Third of five nested tubes in a camera crane's boom; 30 a year. It slides 1,260 mm out of a tube with 160 × 196 mm clear inside. The next tube, 110 × 138 mm outside, slides 1,260 mm out of it.

Extended, it carries 2.2 kN m over four rollers, 12 mm wide and 55 mm off centre, with 1.1 kN on each. Retracted, its front end stands 140 mm ahead of them. Its own tail rollers sit 25 mm behind its rear end and, extended, 644 mm behind the four. The next tube's rollers run inside it, 51 to 62 mm off centre.

From the front end: a collar centred at 29 mm, with M5 screws 75 mm above and below mid-height and 40 mm side rollers reaching in at +60; stop blocks at 97 mm, M4, 48 mm below mid-height. The collar's lower rollers reach in through the floor, 40 mm off centre, and its M16 guide screws through the sides, 44 mm below mid-height. A hatch covers a 25 mm hole in one side at 85 mm. Drive belts clamp to its top with M4 screws. One more belt runs round the top wall itself, 24 mm off centre: its front idler reaches through the wall at the collar, and its rear idler is held by M4 screws at the rear end. The plates that carry the tail rollers take M5 screws 15 and 45 mm ahead of the rear end, 74 mm above and below mid-height. Each kilogram needs two of counterweight.

Length follows from the travel: 140 + 1,260 + 644 − 25 = 2,019 mm. The outside is 140 × 172 mm, which leaves 10 to 12.5 mm beside and 12 to 14.5 mm above and below the next tube for rollers and belts.

Bending is mild: 2.2 kN m on about 111,000 mm³ is 20 MPa. Local loads set the walls. The corners are 5 mm thick where rollers run and M5 screws hold, the top is 4 mm for the belt clamps' threads, and the webs are only 2.5 mm. A 4 mm band along each web takes the stop blocks' screws. The bare tube weighs about 11 kg; 5 mm all round would add some 5 kg, and twice that in counterweight.

Such walls call for an extrusion in 6061-T6, sawn and then drilled in a jig. Round 42 mm windows let the side rollers through near the front, away from the heavily loaded middle.

The model, in FreeCAD:

```python
"""Section 2, the third tube counted from the outermost. x runs rearward from the boom's tilt pivot, with the boom retracted: the front end lies at x = -1079, the rear end at x = 940. z = 0 is mid-height."""

import math
import FreeCAD as App
import Part
from FreeCAD import Vector

CLEAR = {3: 3.4, 4: 4.5, 5: 5.5, 6: 6.6, 8: 9, 10: 11, 12: 13.5}
STEP_Z, STEP_Y, STAGGER = 17, 15, 111
HALF_H = [120 - STEP_Z * i for i in range(5)]
HALF_W = [100 - STEP_Y * i for i in range(5)]
MOUTH = [-857 - STAGGER * i for i in range(4)] + [-1345]
TAIL = [1385, 1232, 940, 660, 400]  # the thinner a section, the less it overlaps
WALL, TRACK, WEB, FLOOR = 4, [5, 5, 5, 4, 4], [3.2, 3, 2.5, 2.3, 2], [4, 3, 2.5, 2.3, 2]  # top, corners under the rollers, sides, bottom
SIDE_LEG, LEG_H, JAW_RIB = [6, 5, 5, 5, 5], [42, 17, 17, 17, 17], 2  # thick enough for the screws' threads
COLLAR_L = 58
COLLAR_X = [x + COLLAR_L / 2 for x in MOUTH[:4]]
COLLAR_SCREW_X = 21
COLLAR_SCREW_IN = 11
SIDE_ROLLER_IN = 26
WINDOW = 42
GUIDE_Z = [-60 + 8 * i for i in range(4)]
ROLLER_X = 37
ROLLER_IN = 30
STOP_L = 28
STOP_Z = [None, -60, -48, -36, -40]
HATCH_PILOT = 2.3
HATCHES = [[(-645, 15), (1295, 50)]] + [[(COLLAR_X[i] + 56, 12 * i - 15)] for i in (1, 2, 3)] + [[]]
HATCH_SCREWS = [(x, z) for x in (-15, 15) for z in (-24, 24)]
TAIL_SCREW_X, TAIL_SCREW_IN = (-45, -15), 12
BELT_Y = [None, 47, -24, 15]
BELT_PITCH = 5
IDLER_TEETH = 17
IDLER_SCREWS = [(x, y) for x in (-30, -14) for y in (-12, 12)]
INNER_CLAMP_AT = -32
OUTER_CLAMP_AT = 84
CLAMP_SCREWS = [(x, y) for x in (-14, 14) for y in (-13, 13)]
ANCHOR_RUN = STAGGER - COLLAR_L / 2 + OUTER_CLAMP_AT  # from a front idler back to its belt's anchor
CLAMP_X = {i: x - (ANCHOR_RUN + IDLER_TEETH * BELT_PITCH / 2 + x - COLLAR_X[i]) % BELT_PITCH for i in (1, 2, 3) for x in [TAIL[i + 1] + INNER_CLAMP_AT]}


def top(height, points, way=1):
    """Places on a level face; way -1 looks down."""
    return [(Vector(x, y, height), Vector(0, 0, way)) for x, y in points]


def flank(y, points):
    """Places (x, z) on the side face at y, looking outward."""
    return [(Vector(x, y, z), Vector(0, math.copysign(1, y), 0)) for x, z in points]


def flanks(y, points):
    return flank(-y, points) + flank(y, points)


def shifted(points, x, y):
    return [(x + u, y + v) for u, v in points]


def drilled(shape, places, d, depth):
    return shape.cut([Part.makeCylinder(d / 2, depth, p - n * depth, n) for p, n in places])


def countersunk(shape, places, m, depth):
    shape = drilled(shape, places, CLEAR[m], depth)
    sink = 1.12 * m - CLEAR[m] / 2
    return shape.cut([Part.makeCone(CLEAR[m] / 2, 1.12 * m, sink, p - n * sink, n) for p, n in places])


def tube_section(i):
    """Outside and inside (y, z) of tube i: thin webs, thick where rollers run and screws hold."""
    w, h, web, leg, high, track = HALF_W[i], HALF_H[i], WEB[i], SIDE_LEG[i], LEG_H[i], TRACK[i]
    outer = [(w - 1.5, -h), (w, 1.5 - h), (w, h - 1.5), (w - 1.5, h)]
    band = [(w - t, STOP_Z[i] + z) for t, z in ((web, -6), (WALL, -4), (WALL, 4), (web, 6))]
    inner = [(w - 26, FLOOR[i] - h), (w - 23, track - h), (w - leg, track - h), (w - leg, high - h), (w - web, high + 3 - h), *band, (w - web, h - high - 3), (w - leg, h - high), (w - leg, h - track)]
    inner += [(w - 20, h - track), (w - 22, h - WALL)]
    return [half + [(-y, z) for y, z in half[::-1]] for half in (outer, inner)]


def prism(points, start, end):
    """A solid with the section (y, z), from x = start to x = end."""
    corners = [Vector(start, y, z) for y, z in points]
    return Part.Face(Part.makePolygon(corners + corners[:1])).extrude(Vector(end - start, 0, 0))


def collar_screws(i):
    return [(x, z * (HALF_H[i] - COLLAR_SCREW_IN)) for x in (-COLLAR_SCREW_X, COLLAR_SCREW_X) for z in (-1, 1)]


def tail_screws(i):
    return [(x, z * (HALF_H[i] - TAIL_SCREW_IN)) for x in TAIL_SCREW_X for z in (-1, 1)]


def stop_screws(i):
    return [(MOUTH[i - 1] - STOP_L / 2 + x, STOP_Z[i]) for x in (-7, 7)]


i = 2

w, h, through = HALF_W[i], HALF_H[i], SIDE_LEG[i] + 1
outer, inner = tube_section(i)
tube = prism(outer, MOUTH[i], TAIL[i]).cut(prism(inner, MOUTH[i], TAIL[i]))

# the collar's screws, and windows for its rollers and guide screws
x = COLLAR_X[i]
tube = drilled(tube, flanks(w, shifted(collar_screws(i), x, 0)), 5, through)
tube = drilled(tube, flanks(w, [(x, h - SIDE_ROLLER_IN)]), WINDOW, through)
tube = drilled(tube, flanks(w, [(x, GUIDE_Z[i])]), 18, through)
tube = drilled(tube, top(-h, [(x + u, side * (w - ROLLER_IN)) for u in (-21, ROLLER_X - 16, ROLLER_X, ROLLER_X + 16) for side in (-1, 1)], -1), 22, TRACK[i])
tube = drilled(tube, flank(-w, HATCHES[i]), 25, through)
tube = drilled(tube, flank(-w, [p for hatch in HATCHES[i] for p in shifted(HATCH_SCREWS, *hatch)]), HATCH_PILOT, through)

tube = drilled(tube, flanks(w, shifted(tail_screws(i), TAIL[i], 0)), CLEAR[5], through)
tube = drilled(tube, flanks(w, stop_screws(i)), 4, through)

# its own stage belt
tube = drilled(tube, top(h + JAW_RIB, [(COLLAR_X[i], BELT_Y[i])]), WINDOW, JAW_RIB + TRACK[i])
tube = drilled(tube, top(h, shifted(IDLER_SCREWS, TAIL[i], BELT_Y[i])), 4, WALL)

# clamps of its neighbours' belts
tube = countersunk(tube, top(h, shifted(CLAMP_SCREWS, MOUTH[i] + OUTER_CLAMP_AT, BELT_Y[i + 1])), 4, WALL + 1)
tube = drilled(tube, top(h, shifted(CLAMP_SCREWS, CLAMP_X[i - 1], BELT_Y[i - 1])), 4, WALL + 1)

result = tube.removeSplitter()
Part.show(result)
```
